Design the fixed core of a small brushless motor whose rotor turns outside its stator. Heights are from the mounting face, upwards.

- Mounting: four M2 screws from below on a 12 mm circle, each reaching 3 mm in.
- Two ball bearings, 3 x 7 x 3 mm, at heights 0.2 to 3.2 and 5.9 to 8.9. A 3 mm shaft runs through, with a clip and washer below.
- Stator: a steel stack from height 5.1 to 8.95, with an 8.64 mm bore that has a flat 4.07 mm from the axis. It is glued on and must always sit at the same angle.
- The winding hangs down to height 3.6, outside a radius of 5.8 mm. The rotor's hub turns above 9.3.
- Loads: the propeller pulls the shaft up with 7 N, and the stator's reaction is up to 0.075 N m.
- Wet grass, hard knocks; every gram counts.
- 2,000 a year.

Both bearings and the stator must share one axis, so this is a turned part, in 7075-T6 for strength in thin walls. The foot is milled afterwards.

The bearing seats are bored to 6.99 mm, a 0.01 mm press. Whether 7075 bears that lasting stress in the wet is to be tested. Between them a shoulder with a 6 mm bore is left standing. The shaft's clip pushes the lower bearing up against it, so the 7 N goes into solid metal and doesn't depend on the press fit.

Outside, an 8.6 mm tube fits the stack with 0.04 mm for glue. Below it the diameter steps to 9.4, a narrow ledge that sets the stack's height and stays inside the winding. A flat 4.05 mm from the axis meets the one in the stack and fixes its angle; the wall there is still 0.55 mm.

The foot is 3 mm thick, the full reach of the screws. It is cut back to four lobes of 2.2 mm radius round the threads, which saves mass and leaves gaps for the motor's wires.

The model, in CadQuery:

```python
"""Motor base."""

import math
import cadquery as cq

MOTOR_PCD, FOOT_T, FOOT_LOBE = 12, 3, 2.2  # four M2 threads
BEARING_D = 7
BEARING_W = 3
BEARING_Z, BEARING_SEAT = (0.2, 5.9), BEARING_D - 0.01  # N7
TUBE_D, TUBE_TOP, TUBE_SHOULDER, STATOR_SEAT_D = 8.6, 8.9, 6, 9.4
TUBE_FLAT = 4.05  # from the axis; the same flat in each sheet lines up the teeth, and clocks the stator on its base
STATOR_Z = 5.1

foot_top, low, high = FOOT_T, BEARING_Z[0] + BEARING_W, BEARING_Z[1]
seat, shoulder, tube, lead = BEARING_SEAT / 2, TUBE_SHOULDER / 2, TUBE_D / 2, 0.2
foot_r = STATOR_SEAT_D / 2 + 0.3

foot = cq.Workplane("XY").circle(foot_r).extrude(foot_top)
for angle in (0, 90):
    foot = foot.union(cq.Workplane("XY").slot2D(MOTOR_PCD + 2 * FOOT_LOBE, 2 * FOOT_LOBE, angle).extrude(foot_top))
foot = (
    foot.edges("|Z")
    .filter(lambda e: math.hypot(e.Center().x, e.Center().y) < foot_r + 0.1)  # where the lobes leave the disc
    .fillet(1.7)
    .rotate((0, 0, 0), (0, 0, 1), 45)
)

post = (
    cq.Workplane("XZ")
    .polyline([(0, foot_top), (STATOR_SEAT_D / 2, foot_top), (STATOR_SEAT_D / 2, STATOR_Z), (tube, STATOR_Z), (tube, TUBE_TOP - lead), (tube - lead, TUBE_TOP), (0, TUBE_TOP)])
    .close()
    .revolve(360, (0, 0, 0), (0, 1, 0))
)

# two seats for 683 bearings, with a shoulder between them
bore = (
    cq.Workplane("XZ")
    .polyline([(0, 0), (seat + lead, 0), (seat, lead), (seat, low), (shoulder, low), (shoulder, high), (seat, high), (seat, TUBE_TOP - lead), (seat + lead, TUBE_TOP), (0, TUBE_TOP)])
    .close()
    .revolve(360, (0, 0, 0), (0, 1, 0))
)

flat = cq.Workplane("XY", origin=(TUBE_FLAT, 0, STATOR_Z)).box(TUBE_D, TUBE_D, TUBE_TOP, centered=(False, True, False))
screws = cq.Workplane("XY").polarArray(MOTOR_PCD / 2, 45, 360, 4).circle(1).extrude(foot_top)  # M2

result = foot.union(post).cut(bore).cut(flat).cut(screws)
```
